A spring helps to carry the weight of a figure's nodding neck. Its moving end needs a hold on the neck's steel lever.

- The spring lies in the figure's middle plane and pulls fore and aft.
- The lever stands upright beside it, 26 mm wide and 8 mm thick. Its near face is 15 mm from the middle plane.
- The spring ends in a hook of 2 mm wire; its coils are 16 mm across.
- Pull: about 45 N at rest and 65 N at the end of the swing, repeated at every nod.
- Outdoors, under a hide that is hard to open.
- 60 a year.

The hook has to sit 15 mm out from the lever, so the lug is a small cantilever. A 4 mm S235 plate, 24 × 24 mm, is laser-cut and welded by one edge to the lever's face, then painted with it.

The plate stands across the pull, so the hook goes through the hole and back round the outer edge. It grips 9 − 2.5 = 6.5 mm of steel there, which fits in its 12 mm inside width. The pull bears on the middle of that strip, about 6 mm beyond the hole's centre and 21 mm from the lever. This bends the plate: 65 × 21 = 1.37 N m on 24 × 4²/6 = 64 mm³ is 21 MPa, low enough for constant nodding.

As drawn, this misses the brief: the spring's moving end sits 6 mm outside the middle plane. The hole and the outer edge must both move 6 mm toward the lever. The hook then still grips 6.5 mm of steel, but pulls 15 mm from the lever, and the stress falls to 65 × 15 / 64 = 15 MPa.

The 5 mm hole leaves the 2 mm wire free to tilt as the lever swings. It lies 9 mm from the outer edge. The two corners at the weld stay sharp for a full 24 mm seam; the outer two are rounded to 5 mm.

The model, in CadQuery:

```python
"""Spring lug."""

import cadquery as cq

BOX_30 = 30
THIN = 4
CHEEK = 5
THICK = 8
FRAME_Y = 50
CHEEK_Y = FRAME_Y + BOX_30 / 2 + CHEEK  # outer face
CRANK_SEAT = 21
SLEEVE = 3
EYE_BALL = 12
LINK_LEVEL = CRANK_SEAT + THICK + SLEEVE + EYE_BALL / 2

lever_face = LINK_LEVEL + EYE_BALL / 2 + SLEEVE + THICK - CHEEK_Y

result = (
    cq.Workplane("XY", origin=(lever_face, 0, 0))
    .box(9 - lever_face, 24, THIN, centered=(False, True, False))
    .edges("|Z and >X")
    .fillet(5)
    .faces(">Z")
    .workplane(origin=(0, 0, 0))
    .hole(5)
)
```
